This part carries the front wheel of a rubber track and moves it forward to tighten the track. Take the wheel's axle as the datum.

- The axle is 17 mm in diameter and is clamped by nuts at both ends.
- The wheel is 180 mm across. Its hub with end rings is 106 mm wide.
- All this slides inside a steel channel, 116 mm wide inside, and the nuts then clamp it to the walls with about 25 kN. The roof is 43 mm above the axle.
- A 4 mm bent tab, 84 mm wide, will be welded on top of your part behind the wheel. Two screws push on it from the rear, 62 mm above the axle. Its flat foot passes under the roof; its upright end stands through an opening there.
- Behind the axle you have 120 mm.

The track can pull the wheel back with 3.6 kN. Expect packed mud. We build 800 a year.

The push has to reach both ends of the axle equally, or the wheel runs skewed. A U-shaped fork does that with one laser-cut blank of 4 mm S235 and two bends.

It is 115 mm wide outside and 107 inside. That leaves 0.5 mm a side to the channel and to the hub's end rings, which the axle nuts draw up. The web's inner face is 96 mm behind the axle, so it clears the 90 mm wheel radius by 6 mm.

The legs are 58 mm high with a 17.3 mm hole for the axle. In work the clamped nuts hold the axle: at a friction of 0.15, two walls at 25 kN grip with at least 7.5 kN against the track's 3.6 kN. So the fork carries only the screws' push while the track is being tensioned. The top edge is 38 mm above the axle: with the 4 mm tab on it, 1 mm remains under the roof. Powder coated after the tab is welded on, with a 35 mm circle about each hole masked on both faces of the legs: coating there would creep under the 25 kN, and the nuts would lose their grip. The channel's walls must be bare along their slots for the same reason.

The part in FreeCAD (millimetres):

```python
"""Tension yoke."""

import FreeCAD as App
import Part
from FreeCAD import Vector

UP = Vector(0, 0, 1)
PLATE = 4
PLAY = 0.5  # a side, where a folded or welded piece goes into another; the bolts draw it up
TRACK_T = 12
LUG_H = 16
RUN_Z = TRACK_T + LUG_H
IDLER_R = 90
IDLER_Z = RUN_Z + IDLER_R
BEAM_TOP = 165
BEAM_HALF = 62
YOKE_HALF, YOKE_WEB, YOKE_TOP = BEAM_HALF - PLATE - PLAY, IDLER_R + 10, BEAM_TOP - 2 * PLATE - 1 - IDLER_Z
AXLE_HOLE = 17.3


def rounded_block(web, half, r):
    """A block from low to the web, with its two upright edges at the web rounded."""
    block = Part.makeBox(web - low, 2 * half, YOKE_TOP - low, Vector(low, -half, low), UP)
    bends = [e for e in block.Edges if e.BoundBox.ZLength > 1 and e.CenterOfMass.x > web - 0.01]
    return block.makeFillet(r, bends)


low = -20
outer = rounded_block(YOKE_WEB, YOKE_HALF, 2 * PLATE)
inner = rounded_block(YOKE_WEB - PLATE, YOKE_HALF - PLATE, PLATE)
yoke = outer.cut(inner)

axle = Part.makeCylinder(AXLE_HOLE / 2, 2 * YOKE_HALF + 2, Vector(0, -YOKE_HALF - 1, 0), Vector(0, 1, 0))
yoke = yoke.cut(axle)

result = yoke
Part.show(result)
```
